- Function: clamps the leather skin of a hand bellows to the edges of a board, airtight, and covers the board's rim where the hand grips.
- Board: plywood, 120 x 178 x 9 mm, corners of 1 mm radius. Datum: its outer face.
- Skin: 1 mm suede, glued on all four edges over the 7 mm next to the inner face. It should be pressed by about 0.2 mm. Its ends overlap for 11 mm at the lower end of one long edge: the left on one board, the right on the other.
- Load: a spring pushes the boards apart with about 20 N at rest, and the skin holds them.
- The skin flexes at the inner edge on every puff and must not be cut.
- Outdoors. Two a bellows, one design for both: 200,000 a year.

The glue alone might peel, so the strip is stapled through skin and wood. That asks for thin, soft metal: 0.3 mm DC01 steel, tinned against rust.

- **Frame:** one strip, notched and folded round all four edges. Its ends meet in the middle of the bottom edge.
- **Lip:** about 5 mm wide, it turns over the board's outer face and covers the rim for the hand.
- **Hem:** the inner edge is folded under by 2 mm, so the skin flexes against a round edge. Two thicknesses here do the pressing: the strip stands 1.4 mm off the board, which leaves 0.8 mm for the suede.
- **Notches:** they free lip and hem at the corners. The hem runs on to them over the 11 mm overlap too, on both sides, so one strip fits either board. If it stopped short there, the overlap, 2 mm of suede in a 1.4 mm gap, would flex against a raw edge, and on the other side the single suede would have 0.4 mm of play and only glue to hold it. Under the hem the gap is 0.8 mm, too tight for 2 mm of suede. So I ask the skin's designer to skive both ends, on the faces that meet, from 1 mm to nothing over the 11 mm: the overlap is then 1 mm thick and pressed by 0.2 mm, like the rest.
- **Staples:** 17, each in a 0.2 mm dent.

The model, in CadQuery:

```python
"""Edge strip. An angle that frames a board and clamps the skin. The staples are shot through it: they make its dents and their own holes.

The origin is on the outside of the frame, in the middle of its top edge. z points down to the bottom edge, and the board's outer face lies at y = 0.3.
"""

import cadquery as cq

BOARD_W, BOARD_H, BOARD_T, BOARD_R = 120, 178, 9, 1
SKIN, SQUEEZE = 1, 0.2  # the suede, and how much the strips press it on all four edges of a board
STRIP, LIP = 0.3, 5
STRIP_HEM = 2  # the edge on the skin's side is folded under
DENT_L, DENT_W, DENT = 9, 3.6, 0.2  # round each staple
STAPLE = (5.7, 12, 1, 1.25)
SIDE_STAPLES, SIDE_PITCH, TOP_STAPLES, TOP_PITCH = 5, 36, 3, 50
BOTTOM_STAPLES = (-48, -10, 10, 48)  # by the corners and at the strip's ends

STRIP_OFF = SKIN - SQUEEZE + 2 * STRIP  # from the board, the same all round: the hem, two thicknesses high, presses the skin
CORNER_R = BOARD_R + STRIP_OFF
WALL = BOARD_T - 2.5 * STRIP  # between lip and hem
MITRE = LIP - CORNER_R
HALF_W, HALF_H = BOARD_W / 2 + STRIP_OFF + STRIP, BOARD_H / 2 + STRIP_OFF + STRIP  # outside the strip
TOP_END, SIDE_END = BOARD_W / 2 - BOARD_R - 0.3, BOARD_H / 2 - BOARD_R - 0.3  # of lip and hem, from the middle of an edge
NOTCH = 0.1  # how far the corner notches reach into the wall
STRIP_GAP = 0.2  # from the middle of the bottom to each end of the strip


def on_edge(body, turn, half):
    """Moves a body from an edge's own frame, with z = 0 on the outside and +z inwards, to its place in the frame."""
    return body.translate((0, 0, -half)).rotate((0, 0, 0), (0, 1, 0), turn).translate((0, 0, HALF_H))


def row(count, pitch):
    return [(i - (count - 1) / 2) * pitch for i in range(count)]


def make_lip(x0, x1, end_mitre=MITRE):
    section = (
        cq.Workplane("YZ", origin=(x0, 0, 0))
        .moveTo(-NOTCH, 0)
        .lineTo(0, 0)
        .tangentArcPoint((2 * STRIP, 2 * STRIP), relative=False)
        .lineTo(2 * STRIP, LIP + STRIP)
        .lineTo(STRIP, LIP + STRIP)
        .lineTo(STRIP, 2 * STRIP)
        .tangentArcPoint((0, STRIP), relative=False)
        .lineTo(-NOTCH, STRIP)
        .close()
        .extrude(x1 - x0)
    )
    outline = (
        cq.Workplane("XZ", origin=(0, 1, 0))
        .polyline([
            (x0, 0), (x1, 0), (x1, 2 * STRIP), (x1 - end_mitre, LIP + STRIP),
            (x0 + MITRE, LIP + STRIP), (x0, 2 * STRIP),
        ])
        .close()
        .extrude(2)
        .edges("|Y and >Z")
        .fillet(1)
    )
    return section.intersect(outline)


def make_hem(x0, x1, end_mitre=1):
    bend = (
        cq.Workplane("YZ", origin=(x0, 0, 0))
        .moveTo(NOTCH - WALL, 0)
        .lineTo(-WALL, 0)
        .threePointArc((-WALL - 1.5 * STRIP, 1.5 * STRIP), (-WALL, 3 * STRIP))
        .lineTo(-WALL, 2 * STRIP)
        .threePointArc((-WALL - STRIP / 2, 1.5 * STRIP), (-WALL, STRIP))
        .lineTo(NOTCH - WALL, STRIP)
        .close()
        .extrude(x1 - x0)
    )
    flange = (
        cq.Workplane("XY", origin=(0, 0, 2 * STRIP))
        .polyline([
            (x0, -WALL), (x1, -WALL),
            (x1 - end_mitre, STRIP_HEM - WALL), (x0 + 1, STRIP_HEM - WALL),
        ])
        .close()
        .extrude(STRIP)
        .edges("|Z and >Y")
        .fillet(1)
    )
    return bend.union(flange)


def rounded_block(inset, radius):
    return (
        cq.Workplane("XZ", origin=(0, -NOTCH, HALF_H))
        .rect(2 * (HALF_W - inset), 2 * (HALF_H - inset))
        .extrude(WALL - 2 * NOTCH)
        .edges("|Y")
        .fillet(radius)
    )


# the wall, bent round the corners and open in the middle of the bottom
strip = (
    rounded_block(0, CORNER_R + STRIP)
    .cut(rounded_block(STRIP, CORNER_R))
    .cut(cq.Workplane("XY", origin=(0, -WALL / 2, 2 * HALF_H)).box(2 * STRIP_GAP, 2 * WALL, 2))
)

# lip and hem
strip = strip.union(make_lip(-TOP_END, TOP_END)).union(make_hem(-TOP_END, TOP_END))
for flange in (
    on_edge(make_lip(-SIDE_END, SIDE_END), -90, HALF_W),
    on_edge(make_hem(-SIDE_END, SIDE_END), -90, HALF_W),  # also over the skin's lap, which must be skived to one thickness
    on_edge(make_lip(-TOP_END, -STRIP_GAP, 0), 180, HALF_H),
    on_edge(make_hem(-TOP_END, -STRIP_GAP, 0), 180, HALF_H),
):
    strip = strip.union(flange).union(flange.mirror("YZ"))

# dents and staple holes
crown, _, thickness, width = STAPLE
leg_x = (crown - thickness) / 2
staple_y = STRIP - BOARD_T / 2  # in the middle of a board's edge
for turn, half, places in (
    (90, HALF_W, row(SIDE_STAPLES, SIDE_PITCH)),
    (-90, HALF_W, row(SIDE_STAPLES, SIDE_PITCH)),
    (0, HALF_H, row(TOP_STAPLES, TOP_PITCH)),
    (180, HALF_H, BOTTOM_STAPLES),
):
    dents = (
        cq.Workplane("XY")
        .pushPoints([(x, staple_y) for x in places])
        .slot2D(DENT_L, DENT_W)
        .extrude(DENT, taper=75)
    )
    legs = (
        cq.Workplane("XY")
        .pushPoints([(x + side * leg_x, staple_y) for x in places for side in (-1, 1)])
        .rect(thickness, width)
        .extrude(2 * STRIP)
    )
    strip = (
        strip.union(on_edge(dents.translate((0, 0, STRIP)), turn, half))
        .cut(on_edge(dents, turn, half))
        .cut(on_edge(legs, turn, half))
    )

result = strip
```
